- 5,000 a year, for a flow chip viewed under a microscope with light passing through it.
- Job: form three separate straight channels on a flat glass plate, and hold a tube at both ends of each.
- Datum: centre of the plate's top face. The plate is 75 x 25 mm; the last 20 mm at each end stay free, and holders need some glass along the sides.
- Tubes: 1.2 to 1.3 mm outside, entering from above, pushed 2 mm in by hand with 3 N or less. They must stay in, wet, at 0.41 bar.
- Each channel: 15 mm or more of constant width, both walls within a 0.5 mm field, and 0.8 ml/min of water at 0.35 bar.
- Liquid between tube tips: 5 µl or less per channel.
- The seal to the glass must hold 2.1 bar.
- Water, 70% ethanol, steam at 121 °C.

A rubber hole can seal on a range of tube sizes with no fitting, so the block is clear silicone. It is cast on a photoresist master that sets one depth everywhere, and plasma-bonded to the glass.

- **Channels:** 0.2 x 0.1 mm, which passes about 1.3 ml/min at 0.35 bar. Ports 20 mm apart leave 17.2 mm of constant width.
- **Ports:** 0.95 mm, 21 to 27% under the tubes, punched after the cure from the grooved side. Each flares to 1.4 mm at its foot, inside a 2 mm pad that forgives 0.3 mm of error.
- **Thickness:** 3.5 mm. A tube 2 mm in stays 1.5 mm off the glass, and about 3.2 µl lies between the tips.
- **Outline:** 26.5 x 17.5 mm, with rows 5.5 mm apart. At least 2.25 mm of sealing land lies between every pad and the block's edge, and 3.75 mm of glass stays bare along each side.
- **Sides:** 1° of draft, so the casting frame lifts off.

Grip and burst pressure are still to be tested.

CAD program (CadQuery, mm):

```python
"""Channel block. Rubber block with its grooved bond face on z = 0."""

import cadquery as cq

BLOCK_L = 26.5          # at the bond face
BLOCK_W = 17.5
BLOCK_T = 3.5
DRAFT = 1               # the sides are cast in a lift-off frame instead of knife-cut
CHANNELS = 3
CHANNEL_PITCH = 5.5
CHANNEL_W = 0.2
CHANNEL_DEPTH = 0.1     # of channels and pads, held to 0.01 by the relief of the master
PORT_SPAN = 20          # from inlet to outlet
PAD_D = 2
PAD_BLEND = 0.5         # where a pad runs into its channel
PORT_D = 0.95           # punched after the cure; 21 to 27% under an 18 gauge pin or tube (ISO 9626, 1.2 to 1.3)
FOOT_D = 1.4            # each port flares at its pad, where the punch goes in
ROWS = [(i - (CHANNELS - 1) / 2) * CHANNEL_PITCH for i in range(CHANNELS)]
PORTS = [(side * PORT_SPAN / 2, y) for y in ROWS for side in (-1, 1)]


def channel_layout():
    """Separate straight channels, with a round pad at each end."""
    return (
        cq.Workplane("XY")
        .pushPoints([(0, y) for y in ROWS])
        .rect(PORT_SPAN, CHANNEL_W)
        .extrude(CHANNEL_DEPTH)
        .pushPoints(PORTS)
        .circle(PAD_D / 2)
        .extrude(CHANNEL_DEPTH)
        .edges("|Z")
        .filter(lambda e: abs(e.Center().x) < PORT_SPAN / 2)
        .fillet(PAD_BLEND)
    )


block = (
    cq.Workplane("XY")
    .rect(BLOCK_L, BLOCK_W)
    .extrude(BLOCK_T, taper=DRAFT)
    .cut(channel_layout())
)

# Ports from the pads up through the top face
block = (
    block.faces("<Z")
    .workplane(offset=-CHANNEL_DEPTH, origin=(0, 0, 0))
    .pushPoints(PORTS)
    .cskHole(PORT_D, FOOT_D, 90)
)

result = block
```
